We need the flexible core of a three-link chain that turns a muscle's push into a wing's swing, on the right side of a microrobot. 40 a year.

Rigid faces, all 1.25 mm high, are bonded to both sides of it. From the muscle outward: an input link 1.2 mm long, a 0.15 mm gap, a coupler of 0.3 mm, a 0.2 mm gap, a crank link of 0.3 mm. In the gaps your piece alone is the hinge. The first bends up to 26 degrees, the second up to 45, at 400 Hz, in runs of seconds. The chain carries 0.36 N along its length, as a push too. A fixed slot guides the input link, with 0.06 mm of play on each side.

The adhesive plies are 0.0125 mm thick and flow when hot. On input link and coupler the two opposite faces must also be joined to each other, not only to you. Draw it as installed with the wing 18 degrees forward: coupler at 3.2 degrees to the input link, crank link at 18.

Bending strain is half the thickness times the angle over the gap, so the film must be thin. Polyimide of 0.025 mm gives 0.0125 × 0.79 / 0.2 = 4.9% in the second gap at 45 degrees, and 3.8% in the first at 26. Both are past yield at the ends of the range, which I accept for runs of seconds. In tension, 0.36 N on 1.25 × 0.025 mm is 11.5 MPa. The push is the harder case, as it can fold the chain. Unguided, the gaps' bending stiffness of 0.027 and 0.020 N·mm/rad, over the 0.475 mm between their middles, would hold only 0.1 N. With the input link in its slot the chain bears 0.5 N at mid-stroke and 0.4 N at the back, its weakest place: enough for 0.36 N, but with only 11% to spare.

The outline is one plain strip, 2.15 × 1.25 mm when flat, so it fills every link and both gaps. It is cut by laser while flat; the bends drawn are only its installed position.

Two windows of 0.15 × 0.5 mm, one amid the input link and one amid the coupler, let the hot adhesive flow through and join the opposite faces. In the coupler this leaves 0.075 mm of film between window and gap at each end, so the bending zones stay whole.

The part in build123d (millimetres):

```python
"""Right drive film. Runs through input link, coupler and crank link; flat when free, and drawn bent as it sits.

The origin is amid the first gap; x points outward along the input link, y up and z forward."""

import math
from build123d import *

RIGHT, LEFT = 1, -1
SIDES = (RIGHT, LEFT)
FLEXURE_FILM = 0.025
LINK_HEIGHT = 1.25
CRANK_FLEXURE = 0.2
INPUT_FLEXURE = 0.15
STROKE_X = 6.9
CRANK = 0.4  # from this film to the stroke axis, about which the wing swings: 2500 rad/m
CRANK_LEAD = 0.15  # the crank's flexure lies this far outboard of the stroke axis
CRANK_LINK, COUPLER_LINK = 0.3, 0.3
INPUT_LINK = 1.2  # it stays in the guide through the whole stroke
COUPLER = COUPLER_LINK + (INPUT_FLEXURE + CRANK_FLEXURE) / 2  # flexure to flexure; guided, it bears a thrust of 0.5 N at mid-stroke, 0.7 at the front and 0.4 at the back
BOND_WINDOW = (0.15, 0.5)  # in the film, amid input link and coupler: the bond plies flow into it and join each link's two faces
INPUT_X = STROKE_X + CRANK_LEAD - COUPLER  # the input flexure at mid-stroke
SWEEP = {RIGHT: 18, LEFT: 0}


def four_bar(sweep):
    """At a wing's sweep: how far the muscle's end stands out from mid-stroke, the coupler's sweep, and the crank flexure's x and y."""
    a = math.radians(sweep)
    x = STROKE_X + CRANK_LEAD * math.cos(a) - CRANK * math.sin(a)
    y = CRANK - CRANK_LEAD * math.sin(a) - CRANK * math.cos(a)
    tilt = math.asin(-y / COUPLER)
    return x - COUPLER * math.cos(tilt) - INPUT_X, math.degrees(tilt), x, y


TILT = {side: four_bar(SWEEP[side])[1] for side in SIDES}


def flexure_radius(gap, angle):
    return gap / 2 / math.tan(math.radians(abs(angle)) / 2)


def film_strip(root, flexures):
    """A film's edge, in the XZ plane: the root link, then for each flexure its gap, its angle and the link that follows it."""
    start = -flexures[0][0] / 2
    with BuildSketch(Plane.XZ) as edge:
        with BuildLine():
            link = Line((start - root, 0), (start, 0))
            for gap, angle, length in flexures:
                bend = JernArc(link @ 1, link % 1, flexure_radius(gap, angle), angle) if angle else PolarLine(link @ 1, gap, direction=link % 1)
                link = PolarLine(bend @ 1, length, direction=bend % 1)
        trace(line_width=FLEXURE_FILM)
    return edge.sketch


def drive_flexures(side):
    return [(INPUT_FLEXURE, side * TILT[side], COUPLER_LINK), (CRANK_FLEXURE, side * (SWEEP[side] - TILT[side]), CRANK_LINK)]


INPUT_MIDDLE, COUPLER_MIDDLE = -(INPUT_FLEXURE + INPUT_LINK) / 2, (INPUT_FLEXURE + COUPLER_LINK) / 2
side = RIGHT

with BuildPart() as film:
    extrude(film_strip(INPUT_LINK, drive_flexures(side)), LINK_HEIGHT / 2, both=True)
    for tilt, middle in ((0, INPUT_MIDDLE), (TILT[side], COUPLER_MIDDLE)):
        with BuildSketch(Plane.XY.rotated((0, -side * tilt, 0))):
            with Locations((middle, 0)):
                Rectangle(*BOND_WINDOW)
        extrude(amount=FLEXURE_FILM, both=True, mode=Mode.SUBTRACT)

result = film.part
```
